This is the upper deck of a folding quadcopter body; the battery is strapped to it. Positions are in mm from the body's centre, x right and y to the tail.

- It closes four hinge housings, each 27 wide and 36.5 long, whose outer ends lie at (±54, -75.5) and (±57.5, 84). Arms point outward, 34° from x.
- M3 screws enter each housing at these distances inward from its end / offsets towards the waist: 3.5/9.5, 31.5/9.5, 3.5/-10, 22/-10.
- M2.5 screws enter posts at (±10.5, -125), (±31.5, -14), (±31.5, 32) and (±13, 130.5).
- Three straps, 18 wide, pass at x = ±29, y = -29.5, 6.5 and 46.
- The nose takes two panel plugs, each in a 6 x 11.5 opening between two M2 screws 15.5 apart, and three aerials in 4.5 holes, which the deck must not screen.
- Each arm pushes about 320 N in the deck's plane; up to 9.6 kg rests on it.
- Weight matters. The yearly need is 300.

An aerial beside a conducting deck loses range, so the sheet is phenolic laminate, drilled and routed.

At 2.5 mm thick, a 27 mm shoulder less two 3.2 mm holes carries the 320 N at about 6 MPa on average. Bending under the battery is the case to test.

The edge follows each housing and draws in to a 70 mm waist, with 10 mm radii in the armpits. Nine windows take out weight between the lines that join shoulders and posts. Their corners are rounded to 1.1 mm, so a small router bit can cut them and no sharp corner starts a crack.

Six slots of 19 x 3.5 mm pass the straps. At the nose, two 6 x 11.5 mm windows with M2 clearance holes take the plugs, and three 4.5 mm holes at 12 mm spacing take the aerials. There are also three 2.7 mm holes.

The part in build123d (millimetres):

```python
"""Top plate."""

from math import cos, radians, sin
from build123d import *

TOP_T = 2.5
ARM_ANGLE = 34                                  # from the cross axis
NOSE_SHOULDER, TAIL_SHOULDER = (54, -75.5), (57.5, 84)
M2_CLEAR = 2.2
M25_CLEAR = 2.7
M3_CLEAR = 3.2
WAIST = 35
NOSE_EDGE = [(3.5, -121, 1.6), (7, -128.7, 2.5), (13.3, -128.7, 2.5), (21.5, -110, 4), (21.5, -92, 5)]
TAIL_EDGE = [(17, 134.5, 2), (9.5, 134.5, 2), (4, 126.5, 5)]
NOSE_NECK, TAIL_NECK, NECK_R = 18, 15.5, 4      # length of a shoulder's edge on the side away from the waist
SHOULDER_R, ARMPIT_R = 2.5, 10
POSTS = [(10.5, -125), (31.5, -14), (31.5, 32), (13, 130.5)]
WINDOW_R = 1.1
STRAP_X, STRAP_YS, STRAP_SLOT = 29, (-29.5, 6.5, 46), (19, 3.5)
TOP_WINDOWS = [                                 # on both sides
    [(13.3, -72), (18, -69), (18, -53), (13.3, -49.5)],
    [(10, -8), (19, -14), (19, 26), (10, 18)],
    [(19.5, 86), (24, 89.5), (17, 104.5), (12, 107)],
]
TOP_CENTRE_WINDOWS = [
    [(-12, -47), (12, -47), (8, -42.5), (-8, -42.5)],
    [(-8.5, 55), (8.5, 55), (12.5, 59.5), (-12.5, 59.5)],
    [(-12.5, 71.5), (12.5, 71.5), (0, 96)],
]
PLUG_AT, PLUG_WINDOW, PLUG_SCREWS = (11.5, -99.3), (6, 11.5), 15.5
AERIAL_Y, AERIAL_PITCH, AERIAL_D = -114.5, 12, 4.5
TOP_SMALL_HOLES, SMALL_D = [(0, 9.5), (-9.5, 120.5), (9.5, 120.5)], 2.7
HOUSING_W = 27
JAW_SCREWS = [(-3.5, 9.5), (-31.5, 9.5)]        # on the waist side of each housing
WALL_SCREWS = [(-3.5, -10), (-22, -10)]
SHOULDER_SCREWS = JAW_SCREWS + WALL_SCREWS


def rounded(corners):
    """A face through corners (x, y, radius)."""
    with BuildSketch(mode=Mode.PRIVATE) as face:
        Polygon(*[c[:2] for c in corners], align=None)
        for x, y, r in corners:
            if r:
                fillet(face.vertices().sort_by_distance((x, y, 0))[0], r)
    found = face.face()
    return found if found.normal_at().Z > 0 else -found


def both_sides(points):
    return [*points, *[(-x, *rest) for x, *rest in reversed(points)]]


def on_shoulder(shoulder, along, across):
    """A point on the right side: along the arm from a shoulder's end, and across it toward the waist."""
    end = 1 if shoulder[1] > 0 else -1
    c, s = cos(radians(ARM_ANGLE)), sin(radians(ARM_ANGLE))
    return shoulder[0] + along * c + across * s, shoulder[1] + end * (along * s - across * c)


def shoulder_edge(shoulder, neck):
    """A shoulder's corners, from its neck round to the waist."""
    half = HOUSING_W / 2
    armpit = (WAIST - on_shoulder(shoulder, 0, half)[0]) / cos(radians(ARM_ANGLE))
    corners = [(-neck, -half, NECK_R), (0, -half, SHOULDER_R), (0, half, SHOULDER_R), (armpit, half, ARMPIT_R)]
    return [(*on_shoulder(shoulder, along, across), r) for along, across, r in corners]


PLATE_EDGE = both_sides(NOSE_EDGE + shoulder_edge(NOSE_SHOULDER, NOSE_NECK)
                        + shoulder_edge(TAIL_SHOULDER, TAIL_NECK)[::-1] + TAIL_EDGE)
SHOULDER_HOLES = both_sides([on_shoulder(s, *p) for s in (NOSE_SHOULDER, TAIL_SHOULDER) for p in SHOULDER_SCREWS])
POST_HOLES = both_sides(POSTS)


def plate_blank():
    """The plate's outline with its screw holes and strap slots."""
    with BuildSketch(mode=Mode.PRIVATE) as blank:
        add(rounded(PLATE_EDGE))
        with Locations(SHOULDER_HOLES):
            Circle(M3_CLEAR / 2, mode=Mode.SUBTRACT)
        with Locations(POST_HOLES):
            Circle(M25_CLEAR / 2, mode=Mode.SUBTRACT)
        with Locations(both_sides([(STRAP_X, y) for y in STRAP_YS])):
            SlotOverall(*STRAP_SLOT, rotation=90, mode=Mode.SUBTRACT)
    return blank.sketch


with BuildPart() as plate:
    extrude(plate_blank(), TOP_T)
    with BuildSketch():
        for window in TOP_WINDOWS:
            add(rounded([(x, y, WINDOW_R) for x, y in window]))
        with Locations(PLUG_AT):
            RectangleRounded(*PLUG_WINDOW, WINDOW_R)
            with GridLocations(0, PLUG_SCREWS, 1, 2):
                Circle(M2_CLEAR / 2)
        mirror(about=Plane.YZ)
        for window in TOP_CENTRE_WINDOWS:
            add(rounded([(x, y, WINDOW_R) for x, y in window]))
        with Locations((0, AERIAL_Y)), GridLocations(AERIAL_PITCH, 0, 3, 1):
            Circle(AERIAL_D / 2)
        with Locations(TOP_SMALL_HOLES):
            Circle(SMALL_D / 2)
    extrude(amount=TOP_T, dir=(0, 0, 1), mode=Mode.SUBTRACT)

result = plate.part
```
